A drone's battery, 210 x 150 x 70 mm and 4.4 kg, lies in a bay on top of a moulded plastic tank and slides in from the rear. The part between them gives it a firm seat. From the aircraft's centre, with x to the rear, the bay's floor starts at x = -84 mm, is 172 mm wide and is open behind. M4 inserts sit at (-58, ±56) and (106, ±56), but the moulding scatters by about 1%. Spacers hold the part 2 mm off the floor, and washers 12 mm across and 1.6 mm thick lie under the screw heads. The pack is centred at x = 24 mm on two glued rubber rails at y = ±38 mm. Straps 25 mm wide and 1.5 mm thick pass round it and underneath the part at x = -26 and 74 mm. A hard landing presses with about 0.8 kN. Wet with spray; 1,000 a year.

I rout it from 2 mm phenolic laminate, which is light, doesn't conduct under a battery and needs no mould. The main area runs from x = -78 to 133 mm and is 166 mm wide, which leaves 3 mm to the bay on either side.

The plate needn't carry a hard landing by itself. If it bends through the 2 mm gap under 0.8 kN, it comes to rest on the tank.

The screw holes are 6.5 mm for M4, because the inserts can be more than a millimetre out over their 164 mm spacing. Four slots of 30 x 4 mm sit right beside the pack, so the straps pull straight down on it and run back through the gap below. Ten slanted slots between the rails save weight. At the rear is a narrower tab with a 16 x 22 mm opening.

CAD program (build123d, mm):

```python
"""Battery plate."""

import math
from build123d import *

def tan(degrees):
    return math.tan(math.radians(degrees))


BAY_FRONT, BAY_HALF = -84, 86
FLOAT_HOLE = 6.5
BATTERY_SIZE, BATTERY_X = (210, 150, 70), 24
TRAY_T = 2
TRAY_TAB = 168
TRAY_SCREWS = [(x, y) for x in (-58, 106) for y in (-56, 56)]
STRAP_XS, STRAP_W, STRAP_T = (BATTERY_X - 50, BATTERY_X + 50), 25, 1.5


def outline(points, plane=Plane.XY):
    """A polygon; a third number rounds that corner."""
    with BuildSketch(plane) as sketch:
        turn = sum(a[0] * b[1] - a[1] * b[0] for a, b in zip(points, [*points[1:], points[0]]))
        Polygon(*[p[:2] for p in (points if turn > 0 else points[::-1])], align=None)
        for corner in (p for p in points if len(p) > 2):
            fillet(sketch.vertices().sort_by_distance((*corner[:2], 0))[0], corner[2])
    return sketch.sketch


def both_sides(points):
    """Closes a half outline by its mirror image in y."""
    return [*points, *[(p[0], -p[1], *p[2:]) for p in points[::-1]]]


def rod(d, start, end, mode=Mode.ADD, d_end=None):
    """A cylinder or cone from point to point."""
    start, end = Vector(start), Vector(end)
    plane, length = Plane(start, z_dir=end - start), (end - start).length
    add(Solid.make_cone(d / 2, d_end / 2, length, plane) if d_end else Solid.make_cylinder(d / 2, length, plane), mode=mode)


def posts(places, d, z0, z1, draft=0, mode=Mode.ADD):
    """Upright bosses, d across at z0, that widen toward z1 by the draft."""
    for x, y in places:
        rod(d, (x, y, z0), (x, y, z1), mode, draft and d + 2 * abs(z1 - z0) * tan(draft))


def holes(places, d, z0, z1, draft=0):
    posts(places, d, z0, z1, draft, Mode.SUBTRACT)


front, rear, half = BAY_FRONT + 6, BATTERY_X + BATTERY_SIZE[0] / 2 + 4, BAY_HALF - 3
with BuildPart() as part:
    extrude(outline(both_sides([(TRAY_TAB, 18, 8), (rear, 36, 8), (rear, half, 10), (front, half, 10)])), TRAY_T)
    holes(TRAY_SCREWS, FLOAT_HOLE, 0, TRAY_T)
    with BuildSketch():
        with Locations([(x, side * (BATTERY_SIZE[1] + STRAP_T) / 2) for x in STRAP_XS for side in (-1, 1)]):
            SlotOverall(STRAP_W + 5, 4)
        for side in (-1, 1):
            with Locations([(BATTERY_X + 14 * k, side * 15) for k in range(-2, 3)]):
                SlotOverall(26, 6, rotation=side * 60)
        with Locations((TRAY_TAB - 18, 0)):
            RectangleRounded(16, 22, 5)
    extrude(amount=TRAY_T, mode=Mode.SUBTRACT)

result = part.part
```
